Needed: the rear closure of a wood stove's outer shell. Datum: x from the stove's middle, z from the floor.

- The shell runs from z 62 to z 836.5. Its side panels end at x ±426.5, and their rear flanges lie on this part's outer face.
- Corner posts are screwed on from behind with M5 screws at x ±409, z 110.75, 350.75, 490.75 and 730.75. The upper four pass on into threaded supports of the inner body. The posts and what they carry fill the corners beyond x ±392.
- A heat shield over the wood store is held at x ±300, z 280, by M5 cap screws from behind, with 8.5 mm heads and no washers. It hangs about 90 N on those two points.
- Warm air collects between the shield's insulation, at z 279, and the flue floor, at z 463. It needs at least 100 cm² of outlet at the back. Beyond x 89 the firebox and its insulation hang down to z 341, within 3 mm of this part, and leave no way out there.
- Surface up to 150 °C, facing a wall and rarely seen.
- Yearly number: 2,000.

Nobody looks at this face, so it is 0.8 mm galvanised DX51D with no further coat. It is cut by laser and bent once.

It is 841 mm wide, 6 mm short of the side panels at each end, which keeps it clear of their bent corners. The lower edge turns forward by 20 mm to stiffen the free edge. That flange stops at x ±386, 6 mm short of the posts.

Eight 7 mm holes at the edges line up with the post screws. The lower four take the pilots of M5 weld nuts, and the upper four let the screws through. Two more at x ±300 take the shield's screws. These are 5.5 mm, so the 8.5 mm heads overlap the edge by 1.5 mm, and still by 1.25 mm on one side if a screw sits hard against the hole. In 7 mm holes the heads would overlap by only 0.75 mm, and by nothing on one side if a screw sits 1 mm off centre. At 45 N each, the bearing pressure on 0.8 mm sheet is 45 / (5 × 0.8) = 11 MPa.

Sixteen upright slots, 8 × 100 mm at 26 mm pitch, sit at x -349 to 49 and z 340 to 440, in the warm space and clear of the firebox. Together they open 126 cm², and the 18 mm bars between them keep the sheet stiff.

CAD program (CadQuery, mm):

```python
"""Back panel."""

from itertools import product as grid
import cadquery as cq

THIN = 0.8
SHEET = 1.5
PLATE = 5
M5_HOLE = 5.5
NUT_HOLE = 7
BOTH = (-1, 1)
HEIGHT = 855
HALF = 428
HOB_ROPE_SET = 12
BODY_TOP = HEIGHT - PLATE - HOB_ROPE_SET - SHEET
POST_D = 42
FOOT_H = 5
POST_MID = (FOOT_H + BODY_TOP) / 2
SKIRT = 62
FLANGE = 20
SIDE = HALF - SHEET
REAR_SCREW_X, REAR_SCREW_Z = 409, (-310, -70, 70, 310)  # about the post's middle
VENTS, VENT_PITCH, VENT_W, VENT_H, VENT_AT = 16, 26, 8, 100, (-150, 390)  # in the back panel, under the flues
SHIELD_Z = 265
SHIELD_SCREWS = list(grid((-300, 300), [SHIELD_Z + 15]))


flange = (
    cq.Workplane("YZ", origin=(POST_D - HALF, 0, 0))
    .moveTo(-FLANGE, SKIRT)
    .lineTo(-2 * THIN, SKIRT)
    .tangentArcPoint((0, SKIRT + 2 * THIN), relative=False)
    .lineTo(0, SKIRT + FLANGE)
    .lineTo(-THIN, SKIRT + FLANGE)
    .lineTo(-THIN, SKIRT + 2 * THIN)
    .tangentArcPoint((-2 * THIN, SKIRT + THIN), relative=False)
    .lineTo(-FLANGE, SKIRT + THIN)
    .close()
    .extrude(2 * (HALF - POST_D))
)

panel = (
    cq.Workplane("XY", origin=(0, -THIN, SKIRT + 2 * THIN))
    .box(2 * (SIDE - 6), THIN, BODY_TOP - SKIRT - 2 * THIN, centered=(True, False, False))
    .union(flange)
)
panel = (
    panel.copyWorkplane(cq.Workplane("XZ"))
    .pushPoints([(i * REAR_SCREW_X, POST_MID + z) for i, z in grid(BOTH, REAR_SCREW_Z)])
    .circle(NUT_HOLE / 2)
    .cutBlind(THIN)
)
panel = (
    panel.copyWorkplane(cq.Workplane("XZ"))
    .pushPoints(SHIELD_SCREWS)
    .circle(M5_HOLE / 2)  # the cap screws' heads bear on the sheet without washers
    .cutBlind(THIN)
)
panel = (
    panel.copyWorkplane(cq.Workplane("XZ"))
    .center(*VENT_AT)
    .rarray(VENT_PITCH, 1, VENTS, 1)
    .slot2D(VENT_H, VENT_W, 90)
    .cutBlind(THIN)
)

result = panel
```
